A floor-cleaning robot carries its battery in a bay that opens downward. This part closes the bay and holds the pack up.

Datum: the housing's flat underside, at the middle of the opening; the floor is 12 mm below.
- Opening: 39 mm fore and aft, 72 mm across, corners of 1.2 mm radius.
- Pack: 37 x 37 x 70 mm, 190 g. The bay's roof is 39.5 mm above the datum; the pack should have little upright play.
- Two round pockets in the underside, 9 mm across and 2.6 mm deep, at 5.5 mm forward and 43 mm to each side. Each has a pilot hole for a 2.9 mm thread-forming screw with a head 5.5 mm across and 2.4 mm high.
- Nothing may hang more than 3 mm below the datum, and nothing may catch on a door sill.
- If the robot grounds, its whole 21 N may rest here.
- Opened rarely, with a screwdriver. 60,000 a year.

The door has to locate itself, carry the pack and stay smooth underneath. At 60,000 a year it is moulded in ABS in a plain two-plate mould.

The plate is 2 mm thick and overlaps the opening all round, so a push from below goes into the housing. With 21 N in the middle of the 39 mm span, the moment is 21 x 39 / 4 = 205 N mm. A 22 mm wide strip of plate alone then sees about 14 MPa, well within ABS.

A rim stiffens the plate and stands 0.3 mm clear of the opening on each side; the bosses at the screws, with 0.15 mm of play all round, centre the door. Three ribs across the short span stiffen it and carry the pack 2.3 mm above the datum, which leaves 0.2 mm under the roof.

Two rounded ears reach the screws. On each, an 8.7 mm boss enters the 9 mm pocket. This depth lets the screw head sink 0.2 mm inside the door's underside, clear of sills.

The plate's own edge has to ride over them too: left square, it is a step 2 mm below the housing, and can catch on a sill. So the lower edge of plate and ears has a chamfer of 1.5 mm at 45 degrees all round. That leaves 0.5 mm of upright edge, and the full 2 mm of plate over the opening. A sill rounded to a 2 mm radius meets the upright edge at about 41 degrees, no steeper than the chamfer.

The model, in build123d:

```python
"""Battery door, as it sits in the robot: x is forward, y left, and z up from the ground.

The brief's datum, the middle of the opening in the housing's underside, is at (90.5, 0, 12).
"""

import math
from build123d import *

SIDES = (1, -1)
CUT = Mode.SUBTRACT
WALL, DRAFT = 2, 0.6
BIG_CLEAR = 3.2
FLOOR_Z = 12
FLOOR_TOP = 14
BAY = (71, 110, 36, 51.5)  # battery bay: x from, x to, half width, roof
DOOR_SCREWS, DOOR_SEAT = [(96, s * 43) for s in SIDES], 12.6  # their heads are sunk, clear of sills


def lean(angle):
    return math.tan(math.radians(angle))


def outline(points):
    return Face(Wire.make_polygon([Vector(*p) for p in points]))


def oblong(x0, x1, y0, y1, r=0):
    (x0, x1), (y0, y1) = sorted((x0, x1)), sorted((y0, y1))
    face = outline([(x0, y0), (x1, y0), (x1, y1), (x0, y1)])
    return face.fillet_2d(r, face.vertices()) if r else face


def taper(face, root, tip, draft=DRAFT):
    """An outline at height root, narrowing by the draft to height tip."""
    way = face.normal_at() * abs(tip - root)
    solid = Solid.extrude_taper(face, way, draft) if draft else Solid.extrude(face, way)
    return Pos(0, 0, root) * (solid if way.Z * (tip - root) > 0 else solid.mirror(Plane.XY))


def pad(x0, x1, y0, y1, root, tip, r=0, draft=DRAFT):
    return taper(oblong(x0, x1, y0, y1, r), root, tip, draft)


def brick(x0, x1, y0, y1, z0, z1, r=0):
    return pad(x0, x1, y0, y1, z0, z1, r, 0)


def peg(d, root, tip, at=(0, 0), draft=DRAFT):
    """A round boss, or the pin for a hole: d at its root."""
    plane, high = Plane((*at, root), (1, 0, 0), (0, 0, tip - root)), abs(tip - root)
    return Solid.make_cone(d / 2, d / 2 - high * lean(draft), high, plane) if draft else Solid.make_cylinder(d / 2, high, plane)


def rod(d, z0, z1, at=(0, 0)):
    return peg(d, z0, z1, at, 0)


x0, x1, half, _ = BAY
with BuildPart() as door:
    add([brick(x0 - 1.7, x1 + 1.7, -half - 1.5, half + 1.5, FLOOR_Z - WALL, FLOOR_Z, 3), *[brick(x - 6, x + 6, 0, y * 1.12, FLOOR_Z - WALL, FLOOR_Z, 4) for x, y in DOOR_SCREWS]])
    chamfer(door.faces().sort_by(Axis.Z)[0].edges(), 1.5)  # rides up over a sill
    add(brick(x0 + 0.3, x1 - 0.3, 0.3 - half, half - 0.3, FLOOR_Z, FLOOR_TOP + 0.3, 1.5) - brick(x0 + 1.6, x1 - 1.6, 1.6 - half, half - 1.6, FLOOR_Z, FLOOR_TOP + 1))
    add([brick(x0 + 1, x1 - 1, y - 0.6, y + 0.6, FLOOR_Z, FLOOR_TOP + 0.3) for y in (-22, 0, 22)])  # ribs under the pack
    add([peg(8.7, FLOOR_Z, DOOR_SEAT + WALL, at) for at in DOOR_SCREWS])
    add([hole for at in DOOR_SCREWS for hole in (peg(6.2, FLOOR_Z - WALL, DOOR_SEAT, at), rod(BIG_CLEAR, DOOR_SEAT, DOOR_SEAT + WALL, at))], mode=CUT)

result = door.part
```
